- Magnet body of a motor's holding brake: its coil must pull a steel plate, 142 mm outside and 68 mm inside, off its friction disc against six springs.
- Datum: the pole face; angles about the shaft axis, counter-clockwise seen from behind, with 90° toward the motor's receptacles.
- Pull: 1,750 N across 0.35 mm, coil hot. Stroke 0.25 mm.
- Coil on its former: 86.3 mm inside, 113.4 mm outside, 21.5 mm long, potted in. Two leads leave outward at 97°; a moulding stub stands on its rear at 187°, 48 mm from the axis.
- Springs: 9.6 mm across, 21 mm long when braked, 250 N each.
- On a 128 mm circle: springs every 60° from 22°; three posts with 8.03 × 4 mm spigots and M5 screws from 52°; three M6 screws from behind, from -8°.
- Centred on a 65.94 mm hub, in a 143 mm room.
- 12,000 a year.

The cup is the flux path, so it is soft S235. It is a ring with a groove, and turning it from hollow bar saves boring out a solid core, though the groove alone still turns 27% of the ring to chips.

The groove runs from 43 to 57 mm radius and is 23 mm deep, which takes the coil with resin over it. The inner pole, from 33 to 43 mm, has 2,390 mm² of face. At 30 mm total length the floor is 7 mm thick and passes 2π × 43 × 7 = 1,890 mm², a fifth less than the pole.

The outer wall is 14 mm thick because it also houses springs, posts and screws. The 10 mm spring pockets leave 2 mm of steel on each side. They are 20.75 mm deep: the springs' 21 mm less the stroke.

The lead slot is 8.5 mm wide and open to the pole face, so the coil drops in with its leads attached. A 0.6 mm pocket in the floor clears the moulding stub. The 66 mm bore slips over the hub with 0.06 mm of play.

The model, in OpenSCAD:

```openscad
// Field cup. Its pole faces lie on z = 0.

$fn = 96;
eps = 0.01;

LEAD_IN = 0.5;
PITCH = [[2.5, 0.45], [3, 0.5], [4, 0.7], [5, 0.8], [6, 1], [8, 1.25], [10, 1.5]];
TAP_DRILL = [[2.5, 2.05], [3, 2.5], [4, 3.3], [5, 4.2], [6, 5], [8, 6.8], [10, 8.5]];
DRILL_POINT = 140;
BRAKE_PCD = 128;
BRAKE_BOLT = 6;
BRAKE_BOLT_ANGLE = -8;
REAR_HUB_R = 33;
BRAKE_D = 142;
CUP_L = 30;
BRAKE_GAP = 0.25;
CUP_GROOVE_R = [43, 57];
CUP_GROOVE_L = 23;
CUP_TAP = 14;
LEAD_SLOT = 8.5;
LEAD_ANGLE = 97;
SPACER_SCREW = 5;
SPACER_ANGLE = BRAKE_BOLT_ANGLE + 60;
SPACER_SPIGOT = 8;
SPACER_SPIGOT_L = 4;
SPRINGS = 6;
SPRING_ANGLE = BRAKE_BOLT_ANGLE + 30;
SPRING_POCKET = 10;
SPRING_FITTED = 21;
BOBBIN_GATE_ANGLE = 90;
GATE_POCKET = 10;
GATE_POCKET_L = 0.6;

// Full diameter of the tap drill: three pitches past the thread.
function drill_depth(size, depth) = depth + 3 * lookup(size, PITCH);

function point_length(diameter) = diameter / 2 / tan(DRILL_POINT / 2);

// Places on a circle, each turned outward.
module ring_of(radius, count, first = 0) {
    for (k = [0 : count - 1])
        rotate([0, 0, first + 360 * k / count])
            translate([radius, 0, 0])
                children();
}

// A blind tapped hole that runs down from z = 0.
module tapped(size, depth) {
    core = lookup(size, TAP_DRILL);
    end = drill_depth(size, depth);
    rotate_extrude()
        polygon([
            [0, eps], [0, -end - point_length(core)], [core / 2, -end],
            [core / 2, -depth], [size / 2, -depth], [size / 2, eps]
        ]);
}

// A spigot seat with a 45 degree lead-in that runs down from z = 0.
module spigot_seat(diameter, depth, lead_in) {
    r = diameter / 2;
    rotate_extrude()
        polygon([
            [0, eps], [0, -depth], [r, -depth],
            [r, -lead_in], [r + lead_in + eps, eps]
        ]);
}

CUP_OUTSIDE = [
    [BRAKE_D / 2 - 1, CUP_L], [BRAKE_D / 2, CUP_L - 1],
    [BRAKE_D / 2, LEAD_IN], [BRAKE_D / 2 - LEAD_IN, 0]
];
CUP_BORE = [[REAR_HUB_R, 0], [REAR_HUB_R, CUP_L - 1], [REAR_HUB_R + 1, CUP_L]];
SPRING_DEPTH = SPRING_FITTED - BRAKE_GAP;
SPACER_TAP = 18;
SPACER_SEAT_L = SPACER_SPIGOT_L + 1;

module cup() {
    difference() {
        rotate_extrude($fn = 360)
            difference() {
                polygon(concat(CUP_OUTSIDE, CUP_BORE));
                translate([CUP_GROOVE_R[0], -eps])
                    square([CUP_GROOVE_R[1] - CUP_GROOVE_R[0], CUP_GROOVE_L + eps]);
            }

        ring_of(BRAKE_PCD / 2, SPRINGS, SPRING_ANGLE)
            translate([0, 0, -eps])
                cylinder(d = SPRING_POCKET, h = SPRING_DEPTH + eps);

        ring_of(BRAKE_PCD / 2, 3, SPACER_ANGLE)
            rotate([180, 0, 0]) {
                tapped(SPACER_SCREW, SPACER_TAP);
                spigot_seat(SPACER_SPIGOT, SPACER_SEAT_L, 0.3);
            }

        ring_of(BRAKE_PCD / 2, 3, BRAKE_BOLT_ANGLE)
            translate([0, 0, CUP_L])
                tapped(BRAKE_BOLT, CUP_TAP);

        rotate([0, 0, LEAD_ANGLE])
            translate([BRAKE_PCD / 2 - 10, -LEAD_SLOT / 2, -eps])
                cube([20, LEAD_SLOT, CUP_GROOVE_L + eps]);

        rotate([0, 0, LEAD_ANGLE + BOBBIN_GATE_ANGLE])
            translate([(CUP_GROOVE_R[0] + CUP_GROOVE_R[1]) / 2, 0, CUP_GROOVE_L - eps])
                cylinder(d = GATE_POCKET, h = GATE_POCKET_L + eps);
    }
}

cup();
```
